Design the near half of the skin round a robot's shoulder. It keeps fingers and dirt out and carries no load. Origin: where the shoulder's pitch axis (y) meets the arm's middle plane; z is up.

- The far half meets it at y = 0, 90 mm wide.
- The metal core behind offers two 8 mm sockets with floors at y = −40, at x ±22, z −43. Tapping screws of 2.9 mm come through from the far side and reach 9 mm past those floors.
- The joint's fixed ring is 70 mm across, round the y axis, with screw heads up to y = 30.5. The housing behind it is 77 mm across up to y = 12.5, and 84 mm from y = −35 to −19.
- The upper arm turns ±120° beside it, the inner face of its metal core at y = 33 and that of its cover at y = 33.5.
- Below, the shoulder turns in a round opening of 92 mm whose top is at z = −102.
- Inside the base stands the fixed part of the joint below, round the z axis: 77 mm across up to z = −90.5, then 70 mm with screw heads up to z = −72.5.
- Wiped with disinfectant; 20 a year.

Since the cover carries nothing, it can be a 2 mm skin that follows the space its neighbours leave. Twenty a year doesn't pay for a mould, and printing in PA12 makes the curved form and its long bosses in one piece.

The base is round, 90 mm across, and ends at z = −104. It therefore dips 2 mm into the opening below with 1 mm of gap all round. The side face lies at y = 32.5, 0.5 mm from the metal core of the turning upper arm and 1 mm from its cover; a print's usual scatter of ±0.3 mm still leaves 0.2 mm at the core. The face is flat to a radius of 62 mm and then rises toward the base, where the wall thins to 1.5 mm on the slope. A 71.5 mm hole clears the joint's ring by 0.75 mm.

Two 7 mm bosses run back across the parting plane into the core's sockets, which locate the cover. Their 2.3 mm pilot holes are 12 mm deep for screws that bite 9 mm. All screws enter from the far side, so this face shows none.

The model, in CadQuery:

```python
"""Shoulder cover."""

import math
import cadquery as cq

A2_FACE = 33
WALL, SEAM = 2, 0.5  # printed shells; the gap on each side of a turning seam
FAR = 200  # beyond every shell
SHOULDER_R = 45
SHOULDER_ROWS = [
    (0, -104, 0, SHOULDER_R, -SHOULDER_R, 0, SHOULDER_R, 2, 2),
    (0, -97, 0, SHOULDER_R, -SHOULDER_R, 0, SHOULDER_R, 2, 2),
    (0, -70, 0, SHOULDER_R, -62, -9, 45, 3.2, 2.3),
    (0, -45, 0, SHOULDER_R, -75, -22, 48, 3.6, 3.2),
    (0, -18, 0, SHOULDER_R, -80, -28, 52, 5.2, 5),
    (0, 0, 0, SHOULDER_R, -80, -28, 52, 5.2, 5)]
PIN_D = 7
PILOT_D = 2.3
GEAR_D = 70
SCREWS = [(-22, -43), (22, -43)]
SEAT = -40


def polar(r, angle):
    return r * math.cos(math.radians(angle)), r * math.sin(math.radians(angle))


def half_section(row, side):
    """One flank of a skin's section, from its far side to its near side."""
    x, z, heading, half, far, mid, near, n_far, n_near = row
    across = cq.Vector(math.cos(math.radians(heading)), 0, -math.sin(math.radians(heading))) * side
    points = []
    for k in range(17):
        c, s = polar(1, -90 + 180 * k / 16)
        n, deep = (n_far, mid - far) if s < 0 else (n_near, near - mid)
        full = (abs(c) ** n + abs(s) ** n) ** (-1 / n)
        points.append(cq.Vector(x, mid + deep * full * s, z) + across * (half * full * c))
    way = across * (half * math.pi / 16)
    return cq.Edge.makeSpline(points, tangents=[way, way * -1], parameters=[float(k) for k in range(17)], scale=False)


def even(rows, count=26):
    """Rows at even steps, on curves that pass through the given ones and never overshoot them."""
    steps = [math.hypot(math.dist(a[:2], b[:2]), max(abs(b[i] - a[i]) for i in (3, 4, 6)) / 2) for a, b in zip(rows, rows[1:])]
    rates = [[(v - u) / h for u, v in zip(a, b)] for a, b, h in zip(rows, rows[1:], steps)]
    slopes = [rates[0], *([2 * p * q / (p + q) if p * q > 0 else 0 for p, q in zip(a, b)] for a, b in zip(rates, rates[1:])), rates[-1]]
    out = []
    for i in range(count):
        s, k = i * sum(steps) / (count - 1), 0
        while k < len(steps) - 1 and s > steps[k]:
            s, k = s - steps[k], k + 1
        t, h = s / steps[k], steps[k]
        out.append([(1 + 2 * t) * (1 - t) ** 2 * a + t * (1 - t) ** 2 * h * p + t * t * (3 - 2 * t) * b + t * t * (t - 1) * h * q
                    for a, b, p, q in zip(rows[k], rows[k + 1], slopes[k], slopes[k + 1])])
    return out


def sculpt(rows, wall=0):
    """A smooth solid through the rows, or the room inside its wall. The last row is turned round y to close that end."""
    outer, laid = even(rows), []
    for k, row in enumerate(outer):
        a, b = outer[max(k - 1, 0)], outer[min(k + 1, len(outer) - 1)]
        thick = [wall * min(math.hypot(1, (b[i] - a[i]) / math.dist(a[:2], b[:2])), 2.6) for i in (3, 4, 6)]
        laid.append([*row[:3], row[3] - thick[0], row[4] + thick[1], row[5], row[6] - thick[2], *row[7:]])
    loft = cq.Solid.makeLoft([cq.Wire.assembleEdges([half_section(row, 1), half_section(row, -1)]) for row in laid])
    flank = half_section(laid[-1], -1)
    half = cq.Face.makeFromWires(cq.Wire.assembleEdges([flank, cq.Edge.makeLine(flank.endPoint(), flank.startPoint())]))
    dome = cq.Solid.revolve(half, 180, cq.Vector(0, 0, 0), cq.Vector(0, 1, 0))
    faces = cq.Workplane(obj=loft).faces("not >Z").vals() + cq.Workplane(obj=dome).faces("not %PLANE").vals()
    return cq.Workplane(obj=cq.Solid.makeSolid(cq.Shell.makeShell(faces)).fix())


def scoop(face, flat, reach, rise, wall):
    """What the next link's side cover sweeps, round the pitch axis."""
    low = face - SEAM - wall
    return (
        cq.Workplane("XY")
        .moveTo(0, low)
        .lineTo(flat, low)
        .tangentArcPoint((reach, low + rise), relative=False)
        .lineTo(reach, low + 40)
        .lineTo(0, low + 40)
        .close()
        .revolve(360, (0, 0, 0), (0, 1, 0))
    )


def shoulder_skin(wall=0):
    collar = (  # round the bearing of the joint below
        cq.Workplane("XZ")
        .polyline([(0, -92), (41 - wall, -92), (39 - wall, -69), (28 - wall, -56), (0, -56)])
        .close()
        .revolve(360, (0, 0, 0), (0, 1, 0))
        .edges(cq.selectors.NearestToPointSelector((0, 0, -69)))
        .fillet(10)
    )
    return sculpt(SHOULDER_ROWS, wall).cut(scoop(A2_FACE, 62, 96, 13, wall).cut(collar))


def posts(points, d, y0, y1):
    return cq.Workplane("XZ", origin=(0, y0, 0)).pushPoints(points).circle(d / 2).extrude(y0 - y1)


MIDDLE = cq.Workplane("XY").box(2 * FAR, FAR, 4 * FAR).translate((0, -FAR / 2, 0))

room = shoulder_skin(WALL).cut(posts(SCREWS, PIN_D, -5, FAR))
cover = shoulder_skin().cut(room).cut(MIDDLE)

# The near half's bosses, down to the core's face
cover = cover.union(posts(SCREWS, PIN_D, SEAT, 1))
cover = cover.cut(posts(SCREWS, PILOT_D, SEAT, SEAT + 12))

cover = cover.cut(posts([(0, 0)], GEAR_D + 1.5, A2_FACE - 5, A2_FACE))

result = cover
```
